An electronics board on the carrier plate of a drone's sensor mount needs a cover against rain and stones.

Datum: top of the carrier plate, on the centre line; x across, y aft.

- Board: 32 x 42 x 8 mm, centred on y = 19.
- Rubber mount: 16 mm diameter, 20 mm high, at y = -16. It sways by about 2 mm and is replaced from the front.
- A fixed arm lies over the mount, its underside at 20 mm, from y = -27 to 7. The carrier bounces toward it by a few millimetres.
- Screw heads at y = 10 and 60 leave 39 mm of width.
- Cover screws: 2.9 x 9.5 tapping, up through the 1.9 mm plate at (-14, -8) and (7, 46).
- A connector of 14 x 18 mm sits on top at y = 37, with its leads passing down. Another lead leaves at the rear, 7 mm up.
- 300 a year.

The arm and the rubber mount dictate the outline. Behind the arm the box is 24 mm high, which gives the connector's leads room to turn down to the board. From y = 12 forward it drops to 16 mm, 4 mm under the arm, and the last stretch of the nose to 9 mm.

The nose reaches round the mount in a U. Its 21 mm bay leaves 2.5 mm all round for the sway and is open at the front, so the mount can be replaced. The nose also gives the front screw a place beside the mount. Both screws enter 7 mm bosses with 2.3 mm pilots, 9 mm deep.

Walls and roof are 1.5 mm thick, thinning to 0.9 mm along the rounded upper rear edge, and the width is 37 mm. Openings of 7 mm in the roof and 5 mm in the rear wall pass the leads.

The steps and the walled bay would draw straight from a mould, once given draft; only the hole in the rear wall needs a side core. But 300 a year are few to carry the cost of a mould, so they are sintered in PA12, then painted.

CAD program (CadQuery, mm):

```python
"""Interface box. Covers the payload's interface board; its stepped nose reaches round the front damper"""

import cadquery as cq

PILOT = 2.3
MOUNT_DAMPER = (16, 20)
MOUNT_DAMPERS = [(-35, 30), (35, 30), (0, -16)]
INTERFACE_SCREWS, INTERFACE_TOP, INTERFACE_LEAD = [(-14, -8), (7, 46)], 24, (0, 37)


def damper_space(diameter):
    """The room round the front damper, open to the front."""
    x, y = MOUNT_DAMPERS[2]
    r = diameter / 2
    return (
        cq.Workplane("XY")
        .moveTo(x - r, -30)
        .lineTo(x - r, y)
        .threePointArc((x, y + r), (x + r, y))
        .lineTo(x + r, -30)
        .close()
        .extrude(INTERFACE_TOP)
    )


hollow = (
    cq.Workplane("YZ", origin=(-17, 0, 0))
    .polyline([(-20.5, 0), (50.5, 0), (50.5, 22.5), (17, 22.5), (13, 14.5), (-12.5, 14.5), (-12.5, 7.5), (-20.5, 7.5)])
    .close()
    .extrude(34)
    .cut(damper_space(MOUNT_DAMPER[0] + 8))
)

# A third number at a corner rounds it
corners = [(-22, 0), (52, 0), (52, INTERFACE_TOP, 3), (16, INTERFACE_TOP, 2), (12, 16, 2), (-14, 16, 2), (-14, 9, 1), (-22, 9, 2)]
box = cq.Workplane("YZ", origin=(-18.5, 0, 0)).polyline([c[:2] for c in corners]).close().extrude(37)
for y, z, radius in corners[2:]:
    box = box.edges(cq.selectors.NearestToPointSelector((0, y, z))).fillet(radius)

box = box.cut(hollow).cut(damper_space(MOUNT_DAMPER[0] + 5))

# Screw posts
box = box.union(cq.Workplane("XY").pushPoints(INTERFACE_SCREWS[:1]).circle(7 / 2).extrude(15))
box = box.union(cq.Workplane("XY").pushPoints(INTERFACE_SCREWS[1:]).circle(7 / 2).extrude(23))
box = box.cut(cq.Workplane("XY").pushPoints(INTERFACE_SCREWS).circle(PILOT / 2).extrude(9))

# Openings for the leads, in the top and the back wall
box = box.cut(cq.Workplane("XY", origin=(0, 0, INTERFACE_TOP)).center(*INTERFACE_LEAD).circle(7 / 2).extrude(-3))
box = box.cut(cq.Workplane("XZ", origin=(0, 50, 0)).center(0, 7).circle(5 / 2).extrude(-3))

result = box
```
